A robot hand's thumb hangs between two arms of a bracket, on three short pins a side: one is its base joint, two carry links. All six should be the same, 900 a year.

Distances are from the thumb's middle plane. Each arm lies from 8.4 to 11.9 mm and has 3.01 mm holes, 7.8 mm apart. Inside it, the links and the joint's bushes lie from 6.3 to 8.3 mm, with 3.03 mm bores; the thumb's body begins right behind them. Midway between neighbouring holes the arm has an M2 thread for a screw with a flat 4 mm head.

The worst pin takes 260 N from its link in a full grip. For service the pins must come out by hand from outside, once the screws are gone. A rubber cover moves closely over the arms.

These pins have to slide out, so a press fit is ruled out: a 3 mm shank has 0.01 mm of play in the arm. It is 5.6 mm long, through the 3.5 mm arm and across the link, and ends level with the link's inner face.

The link pulls 1.1 mm inside the arm's face. That bends the pin with 260 × 1.1 = 286 N mm, about 108 MPa, and the link's bore, which bears on 1.8 mm of it because of the 0.2 mm chamfer at its end, presses with 260 / (3 × 1.8) = 48 MPa. Hardened 42CrMo4, turned and then ground, takes the bending and doesn't wear under the links.

The head stops the pin from going in too far, and it lets the M2 screws hold it. At 5.6 mm across it clears the screw's thread by 0.1 mm and lies 0.9 mm under the screw's head. One screw thus keeps two pins. The head is only 0.7 mm thick, to spare the rubber cover.

The part in CadQuery (millimetres):

```python
"""Stub pin. The head's seat is at z = 0, on the arm's outer face, 11.9 mm from the thumb's middle plane; +z points outward."""

import cadquery as cq

BIG_PIN = 3
FOOT_HALF = 6.2
SIDE_LINK_X = FOOT_HALF + 0.1
POST_FACE = 11.9
STUB_HEAD = 5.6

HEAD_T = 0.7
PIN_CHAMFER = 0.2
STUB_PIN_L = POST_FACE - SIDE_LINK_X
d = BIG_PIN
length = STUB_PIN_L
head = STUB_HEAD
thick = HEAD_T

shank = cq.Workplane("XY").circle(d / 2).extrude(-length)

pin = (
    cq.Workplane("XY")
    .circle(head / 2)
    .extrude(thick)
    .union(shank)
    .faces("<Z or >Z")
    .edges()
    .chamfer(PIN_CHAMFER)
)

result = pin
```
